A prosthetic hand's thumb is pulled shut by a cord. This part holds it open at 41° until the wearer lifts the thumb slightly and presses a button on the hand's flank.

It slides in a hole parallel to the thumb's axis, 7.6 mm wide and reaching from 10.2 to 19.3 mm from that axis. From the floor of that hole, the flank is at about 25 mm. A tongue on the thumb, reaching 16 mm from the thumb's axis, sweeps through a slot across the hole and fills it from 11 to 18 mm. When the thumb is pushed past its holding angle, a step in the tongue's inner side clears the part from 11 to 15 mm; the part must jump in there by itself, and the step then leans on it with 100 N, square to the slide. At all other times the tongue must pass freely.

A coil spring, 4.5 mm across, sits on the hole's floor. It is 5.5 mm long with the thumb shut and pushes with 3.2 N. The part must not fall out when the thumb is fitted. Make 30 a year.

The tongue fills the middle of the hole most of the time, so the part is a square bolt with a notch that the tongue runs through. The notch goes 6 mm deep into the 8.5 mm bolt and clears the tongue's tip by 0.5 mm. The 2.5 mm left below it joins the button to the working end.

Once the thumb is far enough open, the spring pushes the bolt 4 mm outward and its full section moves in behind the step. There 100 N acts on 7 x 8.5 mm, under 2 MPa in shear. The rest of the tongue stays in the notch, so the bolt can't leave the hand.

The notch is 0.9 mm wider than the tongue, and the inner end stops 0.6 mm short of the hole's floor; the button can thus be pressed a little further than the tongue needs. A pocket of 4.9 mm holds the spring. The button's edges are rounded to 1.5 mm for the finger. I print it solid in PLA with the notch up, so that the thumb's load bends it along the layers.

CAD program (FreeCAD, mm):

```python
"""Thumb catch. A square bolt along y, notched for the thumb's tongue, with a button at its outer end and the spring's room in the inner; its origin is on the thumb's axis, and the hole's floor is at y = 18."""

import FreeCAD as App
import Part
from FreeCAD import Vector

PLAY, LEAD_IN = 0.3, 0.5  # PLAY: between the tongue and its slot's walls, and the inner end's chamfer; LEAD_IN: between the tongue's tip and the notch
HUB_Y = (25.7, 36)
FORK_Y = (HUB_Y[0] - PLAY, HUB_Y[1] + PLAY)
HUB_TONGUE_R = 16
HUB_TONGUE_Y = 29
CATCH_WIDTH, CATCH_R, CATCH_Y, BUTTON_R = 7, (10.5, 19), (18.6, 44), 1.5  # CATCH_R: its top and bottom from the pivot
CATCH_SPARE = 0.6  # the button goes in by so much more than the tongue needs to pass
SPRING_FITTED = 5.5
SPRING_ROOM = 4.9
SPRING_AT = Vector(CATCH_WIDTH / 2, CATCH_Y[0] - CATCH_SPARE, -sum(CATCH_R) / 2)
FAR = 200


def block(x, y, z):
    """A box between two values on each axis."""
    return Part.makeBox(abs(x[1] - x[0]), abs(y[1] - y[0]), abs(z[1] - z[0]), Vector(min(x), min(y), min(z)))


def rod(start, end, d):
    way = end - start
    return Part.makeCylinder(d / 2, way.Length, start, way)


def edges_at(shape, y):
    """The edges whose centres are at y."""
    return [e for e in shape.Edges if abs(e.CenterOfMass.y - y) < 0.001]


part = block((0, CATCH_WIDTH), CATCH_Y, (-CATCH_R[1], -CATCH_R[0]))
part = part.makeFillet(BUTTON_R, edges_at(part, CATCH_Y[1]))
part = part.makeChamfer(PLAY, edges_at(part, CATCH_Y[0]))
part = part.cut(block((-FAR, FAR), (HUB_TONGUE_Y, FORK_Y[1] + CATCH_SPARE), (-HUB_TONGUE_R - LEAD_IN, 0)))
part = part.cut(rod(SPRING_AT, SPRING_AT + Vector(0, SPRING_FITTED, 0), SPRING_ROOM))

result = part
Part.show(result)
```
